Job: carry a ceramic ferrule in a fibre plug and let a spring push it forward. Distances from the plug's nose, in mm.

The ferrule is 1.249 across and 6.4 long; its tip stands 1.8 ahead of the nose and 4.95 ahead of your front face. The housing offers a 60° conical seat, 2.15 across at its small end, which lies at 3.45, opening into a 2.8 square room. You centre there at rest, float 0.15 each way once pushed back, and must not spin.

A spring, 2.4 outside and 1.7 inside, bears on you at 4.9 with 4.7 to 6.5 N. Your travel of 1.2 ends on a rim with a 2.6 hole, at 6.1. A fixed face at 11.2 limits your tail. The fibre's 0.9 buffer is glued inside you, and a 1.3 soft tube with a 1.05 bore must hold in your tail. We need 1.2 million a year, cheaply.

At this quantity the hub is cold-headed from C260 brass wire, pierced, reamed in a jig that centres on the cone, and nickel plated. Turning it from 3.2 mm bar would cut away three quarters of the section along the 1.6 mm barrel. Heading asks for a shape without undercuts, so it steps down once from flange to barrel.

The flange is a 2.5 mm square with its corners rounded to 3.2 mm. The flats give the 0.15 mm float, the corners stop it after about 10 degrees of turn, and they also land on the rim at full travel. The cone in front matches the seat.

The barrel fits inside the spring and ends at 8.0 mm, 2 mm short of the fixed face when pushed right back. Its bore has three steps: 1.24 mm, tight on the ferrule and 1.45 mm deep; 1.0 mm for glue round the buffer; and 1.25 mm, which squeezes the soft tube over nearly 2 mm.

The model, in CadQuery:

```python
"""Hub."""

import cadquery as cq
from math import radians, tan

CATCH = 8.6
FERRULE_L = 6.4
FERRULE_FREE = 4.95
TIP = CATCH - 10.4
LEAD = 0.1
HUB_X, HUB_NOSE_D, HUB_CONE, FLANGE_AF, FLANGE_D = TIP + FERRULE_FREE, 1.8, 30, 2.5, 3.2
FLANGE_END = 4.9
HUB_END = 8.0
BARREL_D, HUB_BORE, FERRULE_SEAT, GUIDE_SEAT = 1.6, 1.0, 1.24, 1.25
GUIDE_X = 6.0
SOCKET_X = 5.8


def turned(*corners):
    """A round shape along x, from the corners (x, diameter) of its half section."""
    return (
        cq.Workplane("XY")
        .polyline([(x, d / 2) for x, d in corners])
        .close()
        .revolve(360, (0, 0, 0), (1, 0, 0))
    )


def hub_cone():
    """The cone on the hub's nose, which is also its seat in the housing."""
    wide = HUB_NOSE_D + 2 * (SOCKET_X - HUB_X) * tan(radians(HUB_CONE))
    return turned((HUB_X, 0), (HUB_X, HUB_NOSE_D), (SOCKET_X, wide), (SOCKET_X, 0))


flange = cq.Workplane("YZ", origin=(HUB_X, 0, 0))
barrel = cq.Workplane("YZ", origin=(FLANGE_END, 0, 0)).circle(BARREL_D / 2).extrude(HUB_END - FLANGE_END)
hub = (
    flange.circle(FLANGE_D / 2)
    .extrude(FLANGE_END - HUB_X)
    .intersect(flange.rect(FLANGE_AF, FLANGE_AF).extrude(FLANGE_END - HUB_X))
    .intersect(hub_cone())
    .union(barrel)
)
# Chamfered seats for ferrule and guide tube, and between them the bore in which the epoxy holds the buffer
shoulder = TIP + FERRULE_L
hub = hub.cut(
    turned((HUB_X, 0), (HUB_X, FERRULE_SEAT + 2 * LEAD), (HUB_X + LEAD, FERRULE_SEAT), (shoulder, FERRULE_SEAT), (shoulder, HUB_BORE),
           (GUIDE_X, HUB_BORE), (GUIDE_X, GUIDE_SEAT), (HUB_END - 2 * LEAD, GUIDE_SEAT), (HUB_END, GUIDE_SEAT + LEAD), (HUB_END, 0))
)

result = hub
```
